- Carries a glass code disc and a ring magnet on the end of a servo motor's shaft, 3000 rpm.
- Datum: the shaft's last shoulder, distances rearward.
- Shaft end: 7.995 mm in diameter, 5 mm long, M3 thread in its end, and a slot 2.02 wide, 1.2 deep, 3.8 long from the end for setting the angle.
- A picked shim, 0.3 mm thick nominally, lies on the shaft's end and sets the disc's height.
- Code disc: 30 mm across, 10 mm bore, 1 mm thick, its front face at 6.8 mm. It is centred by its tracks, not by its bore.
- Magnet: 14 x 10 x 1 mm, directly behind the disc.
- A fixed part round the hub has a 20 mm opening; at one place its lamp boss reaches in to 9.8 mm from the axis.
- Parts reach about 120 °C; the glass must not crack.
- 20,000 a year.

Run-out here becomes angle error, so the hub is turned from 6061-T6 bar and the disc's seat is cut true to the bore. The 8 mm bore slides on the shaft with 0.005 mm of play.

The body is 18 mm across, 1 mm clear of the fixed part's opening and 0.8 mm clear of its lamp boss, and offers the disc a flat ring 4 mm wide to be bonded on. Its mouth stays 0.5 mm off the shaft's shoulder, so only the shim sets the height: with 0.3 mm of shim, a bore 4.8 mm deep and a 1.5 mm web put the seat at 6.8 mm.

A 9.6 mm boss passes through disc and magnet with 0.2 mm all round. That leaves room to centre the disc by its tracks, and aluminium, which grows more than glass, never presses on the bore. The glue under the disc must be an elastic one for 150 °C: between 20 and 120 °C the 18 mm ring outgrows the glass by about 0.025 mm, and a hard glue would pass that on and could crack it.

The boss is hollow, 6.5 mm, and takes the M3 screw's head. A 1.98 mm cross hole grips a 2 mm pin that runs in the shaft's slot.

The part in build123d (millimetres):

```python
"""Encoder hub. A wringing fit on the shaft's tail, clocked by its pin. The disc is centred on its tracks to 0.003 before its glue sets.
The gap round the boss stays free of glue, so that the hot hub doesn't press on the bores of disc and magnet.
Z = 0 is the hub's mouth, 0.5 behind the shaft's shoulder, and +Z is rearward. TAIL_Z (the shoulder) and DISC_Z count from the motor's flange, rearward negative."""

from build123d import *

BODY_SCREW_HOLE = 3.4
LEAD_IN = 0.3
REAR_BEARING, REAR_BEARING_Z = (12, 28, 8, 17.1, 17.7), -105.5
TAIL_Z = REAR_BEARING_Z - REAR_BEARING[2]
TAIL_D = 8
TAIL_L = 5
DISC_T = 1
DISC_Z = -120.3
DISC_SEAT_D = 10
DISC_PLAY = 0.4
DISC_HUB_D = 18
DISC_HUB_WEB = 1.5
DISC_HUB_GAP = 0.5
DISC_HUB_POCKET = 6.5
HUB_PIN_Z = 2.5
HUB_PIN_HOLE = 1.98
SHIM = (6, 3, 0.3)  # DIN 988; 0.1 to 0.6 are picked to set the 0.5 between the disc and a fixed grating behind it
TURN_MAGNET_T = 1


def half_section(points):
    """A (radius, z) outline to revolve about Z."""
    with BuildSketch(Plane.XZ) as section:
        with BuildLine():
            Polyline(*points, close=True)
        make_face()
    return section.sketch


def disc_hub_levels():
    """From the hub's mouth: the floor of its bore, the screw's seat, the disc's seat, the end."""
    floor = TAIL_L - DISC_HUB_GAP + SHIM[2]
    disc = TAIL_Z - DISC_HUB_GAP - DISC_Z
    return floor, floor + DISC_HUB_WEB, disc, disc + DISC_T + TURN_MAGNET_T + LEAD_IN


floor, web, disc, end = disc_hub_levels()
c, seat_r = LEAD_IN, (DISC_SEAT_D - DISC_PLAY) / 2
with BuildPart() as hub:
    revolve(half_section([
        (TAIL_D / 2 + c, 0), (DISC_HUB_D / 2, 0), (DISC_HUB_D / 2, disc),
        (seat_r, disc), (seat_r, end - c), (seat_r - c, end), (DISC_HUB_POCKET / 2, end), (DISC_HUB_POCKET / 2, web),
        (BODY_SCREW_HOLE / 2, web), (BODY_SCREW_HOLE / 2, floor), (TAIL_D / 2, floor), (TAIL_D / 2, c)]), Axis.Z)
    with Locations(Plane.YZ.offset(DISC_HUB_D / 2)), Locations((0, HUB_PIN_Z)):
        Hole(HUB_PIN_HOLE / 2, DISC_HUB_D / 2)

result = hub.part
```
